The swinging link of a robot joint has to reach round a servo and offer a flat face to the next part. Mm from the servo's output axis.

- Two horns, one at each end of the servo, have flat faces 49.6 apart. From each stands a hub, Ø8 x 2, and each has four M3 threads on a 14 circle, one of them towards the link's face. One horn is driven; the other turns freely and can slide 0.3 either way along the axis. The horns are on the servo before this part is fitted, and it must go on without being sprung.
- The servo's case is 20 wide and reaches 30 below the axis. Keep 2 clear of it when swung 135 degrees either way from straight up.
- The next part bolts to the outer face: four M3 on a 14 circle at 45 degrees, or four at 30 x 10, the 30 along the axis.

Load: 3.43 N m, all through one horn. Dry rooms, 3,000 a year.

A U of 2 mm 5052-H32 sheet, laser-cut and bent twice, reaches round the servo in one piece. This alloy takes the bends at an inside radius of 2.

The swing sets the height. With a 20 wide web, the edge clears the case by 2 at 135 degrees when the web's inner face lies 27 from the axis, so the outer face is at 29.

The hubs stand 53.6 across, wider than the gap between the legs. Each leg therefore ends in a fork with an 8.4 slot, which slides over the hub and centres on it. The prongs reach 4.2 past the axis and have round tips. The gap between the legs is 49.6, and as the free horn slides, it may come out of the bends anywhere from 49.3 to 49.9.

An open fork leaves room for three of the four screws. On the driven side each takes 3,430 / (3 x 7) = 163 N, which presses on the sheet at 163 / (3 x 2) = 27 MPa. The thinnest strip beside a hole is 1.2.

The web has both hole patterns, 3.2 each, round a central hole of 8.

The model, in OpenSCAD:

```openscad
// Moving bracket. The web's outer face lies on z = 0 and the legs stand up; the servo's axis runs along x at z = 29.

$fn = 96;
eps = 0.01;

CLEAR = 3.2;  // M3 clearance holes
HORN_T = 2.5;
HORN_Z = 22.3;
BOLT_CIRCLE = 14;  // of horns, legs and webs: the 25T disc horn's pattern
SHEET = 2;
BRACKET_W = 20;
BEND_R = 2;
AXIS_HEIGHT = 37.5;  // half the height of the closed section that the U is cut from
REACH = 29;  // from the axis to the web's outer face
MOVING_SPAN = 2 * (HORN_Z + HORN_T + SHEET);
MOVING_WEB_HOLE_D = 8;
WEB_GRID = [30, 10];
FORK_W = 8.4;
FORK_PAST = 4.2;
FORK_TIP_R = (BRACKET_W - FORK_W) / 4;

tips = REACH + FORK_PAST - FORK_TIP_R;

module rounded_rectangle(w, h, r) {
    offset(r = r)
        square([w - 2 * r, h - 2 * r], center = true);
}

module channel(span, height) {
    translate([0, height])
        difference() {
            rounded_rectangle(span, 2 * height, BEND_R + SHEET);
            rounded_rectangle(span - 2 * SHEET, 2 * (height - SHEET), BEND_R);
        }
}

module leg() {
    difference() {
        union() {
            translate([-BRACKET_W / 2, -eps])
                square([BRACKET_W, tips + eps]);
            for (s = [-1, 1])
                translate([s * (BRACKET_W / 2 - FORK_TIP_R), tips])
                    circle(FORK_TIP_R);
        }
        translate([0, REACH]) {
            circle(FORK_W / 2);
            translate([-FORK_W / 2, 0])
                square(FORK_W);
            for (a = [180, 270, 360])
                rotate(a)
                    translate([BOLT_CIRCLE / 2, 0])
                        circle(d = CLEAR);
        }
    }
}

module web_hole(d) {
    translate([0, 0, -eps])
        cylinder(h = SHEET + 2 * eps, d = d);
}

difference() {
    intersection() {
        rotate([90, 0, 0])
            linear_extrude(BRACKET_W + 2 * eps, center = true)
                channel(MOVING_SPAN, AXIS_HEIGHT);
        rotate([90, 0, 90])
            linear_extrude(2 * MOVING_SPAN, center = true)
                leg();
    }
    web_hole(MOVING_WEB_HOLE_D);
    for (a = [45 : 90 : 315])
        rotate(a)
            translate([BOLT_CIRCLE / 2, 0, 0])
                web_hole(CLEAR);
    for (x = [-1, 1], y = [-1, 1])
        translate([x * WEB_GRID[0] / 2, y * WEB_GRID[1] / 2, 0])
            web_hole(CLEAR);
}
```
